At the end of each arm of a spraying drone, a housing joins the motor to the arm's tube and shelters the speed controller. Origin where rotor axis and tube axis cross, x outward, z up, in mm.

- Tube: 40 outside, ends at x -52. Two separate bands lie over it at x -60 and -87, with M3 screws at y ±25.
- Motor base above at z 12 and lid below at z -15: each about 90 across, centred by a spigot 72.8 across and 1.5 high. Four M3 screws on radius 40.3, at 45° to the arm, join them.
- Controller: 52 x 36 x 14, centred at x 4, from z -16.5 up.
- Leads: from the tube through a rubber sleeve, 20.5 outside, at z -2.
- Lamp: 22 mm flat base under the tube at x -59, with a 5 mm stem.
- Loads: 155 N thrust, 6 N m torque.
- 1,800 a year, in chemical mist.

Thrust acts 73.5 mm from the middle of the two bands. That is 155 N x 73.5 mm = 11.4 N m, or a couple of about 420 N between bands 27 mm apart. The thrust itself adds half of its 155 N at the nearer band and takes as much off at the other. So the tube bears on the saddle with about 500 N at x -60, and on the band at x -87 with about 340 N. A long half-saddle under the tube spreads the load, with ears 29 mm out on each side for the bands' screws. The saddle stops 0.5 mm short of the tube's middle, so the screws pinch the tube before metal meets metal.

The housing is a ring with 2 mm walls, open above and below, so one piece takes both motor and lid. Four bosses carry the through screws. They reach in to a radius of 36.5 mm, so they also centre both spigots with 0.1 mm of play on each side.

A wall shuts the tube's end. Its 20 mm hole squeezes the rubber sleeve and passes the leads. A flat under the saddle seats the lamp, with a 5.1 mm hole for the stem.

It is milled from 6061 from above, from below and along the tube, then anodised against the mist.

The model, in CadQuery:

```python
"""Motor pod."""

import math
import cadquery as cq

TUBE = 40
CLAMP_GAP = 0.5  # each half of the pod's clamp stands off by this
FIT = 0.1  # a tube's play in its clamp
POD_R, POD_WALL, POD_Z = 45, 2, (-15, 12)
POD_SCREW_R = 40.3
POD_BOSS_R = 3.8
SADDLE_X, SADDLE_R, SADDLE_HALF = (-94, -52, -46), 22.5, 29
POD_CAP_X = (-87, -60)
SADDLE_SCREW = 25
SADDLE_SCREWS = [(x, y) for x in POD_CAP_X for y in (-SADDLE_SCREW, SADDLE_SCREW)]
POD_LOOM_BORE, POD_LOOM_Z, POD_RELIEF = 20, -2, (34, -48)  # the hollow behind the tube's end: diameter and floor
LAMP_X = -59
LAMP_D = 22
LAMP_STEM = (5, 5)
LAMP_SEAT_X = -71
EAR = 7.5  # thickness of the clamp's ears
FILLET = 5.5


def polar(r, angle):
    return r * math.cos(math.radians(angle)), r * math.sin(math.radians(angle))


def across(x):
    """A workplane across the tube, with y and z as its axes."""
    return cq.Workplane("YZ", origin=(x, 0, 0))


mouth, seat, back = SADDLE_X
height = POD_Z[1] - POD_Z[0]
base = cq.Workplane("XY", origin=(0, 0, POD_Z[0]))

pod = (
    base.circle(POD_R)
    .extrude(height)
    .union(base.center(back / 2, 0).rect(-back, 2 * SADDLE_HALF).extrude(height))
    .edges("|Z")
    .filter(lambda e: back + 1 < e.Center().x < -1)
    .fillet(7)
)

# Lower half of the tube's clamp, with an ear on each side
saddle = (
    across(mouth)
    .circle(SADDLE_R)
    .extrude(back - mouth)
    .union(across(mouth).rect(2 * SADDLE_HALF, 2 * (EAR + CLAMP_GAP)).extrude(back - mouth))
    .edges("|X")
    .filter(lambda e: abs(e.Center().y) < SADDLE_R and e.Center().z < -1)
    .fillet(FILLET)
    .intersect(cq.Workplane("XY", origin=(0, 0, -CLAMP_GAP)).rect(300, 300).extrude(-POD_R))
)
pod = pod.union(saddle)

# the lamp's seat
flank = polar(SADDLE_R, 2 * math.degrees(math.atan(LAMP_D / 2 / SADDLE_R)) - 90)
lamp_seat = (
    across(LAMP_SEAT_X)
    .polyline([(LAMP_D / 2, -SADDLE_R), flank, (-flank[0], flank[1]), (-LAMP_D / 2, -SADDLE_R)])
    .close()
    .extrude(back - LAMP_SEAT_X)
)
pod = pod.union(lamp_seat)

# it shuts the tube's end
fillet_z = FILLET - CLAMP_GAP
fillet_y = math.sqrt((SADDLE_R + FILLET) ** 2 - fillet_z**2)
share = SADDLE_R / (SADDLE_R + FILLET)
wall = (
    across(seat)
    .moveTo(SADDLE_HALF, -CLAMP_GAP - 1)
    .lineTo(SADDLE_HALF, -CLAMP_GAP)
    .lineTo(fillet_y, -CLAMP_GAP)
    .tangentArcPoint((fillet_y * share, fillet_z * share), relative=False)
    .threePointArc((0, SADDLE_R), (-fillet_y * share, fillet_z * share))
    .tangentArcPoint((-fillet_y, -CLAMP_GAP), relative=False)
    .lineTo(-SADDLE_HALF, -CLAMP_GAP)
    .lineTo(-SADDLE_HALF, -CLAMP_GAP - 1)
    .close()
    .extrude(back - seat)
)
pod = pod.union(wall)

room = (
    base.circle(POD_R - POD_WALL)
    .extrude(height)
    .cut(base.polarArray(POD_SCREW_R, 45, 360, 4).circle(POD_BOSS_R).extrude(height))
    .edges("|Z")
    .filter(lambda e: abs(e.Center().y) > 1)
    .fillet(FILLET)
)
pod = pod.cut(room)

pod = (
    pod.cut(across(mouth).circle((TUBE + FIT) / 2).extrude(seat - mouth))
    .cut(across(seat).circle(POD_RELIEF[0] / 2).extrude(POD_RELIEF[1] - seat))
    .cut(across(seat).center(0, POD_LOOM_Z).circle(POD_LOOM_BORE / 2).extrude(-POD_R + 5 - seat))
)

# Screw holes, and the hole for the lamp's stem
pod = (
    pod.copyWorkplane(cq.Workplane("XY", origin=(0, 0, POD_Z[1])))
    .polarArray(POD_SCREW_R, 45, 360, 4)
    .hole(3.4)
    .copyWorkplane(cq.Workplane("XY", origin=(0, 0, -CLAMP_GAP)))
    .pushPoints(SADDLE_SCREWS)
    .hole(3)
    .cut(cq.Workplane("XY", origin=(LAMP_X, 0, -SADDLE_R)).circle((LAMP_STEM[0] + 0.1) / 2).extrude(3.5))
)

result = pod
```
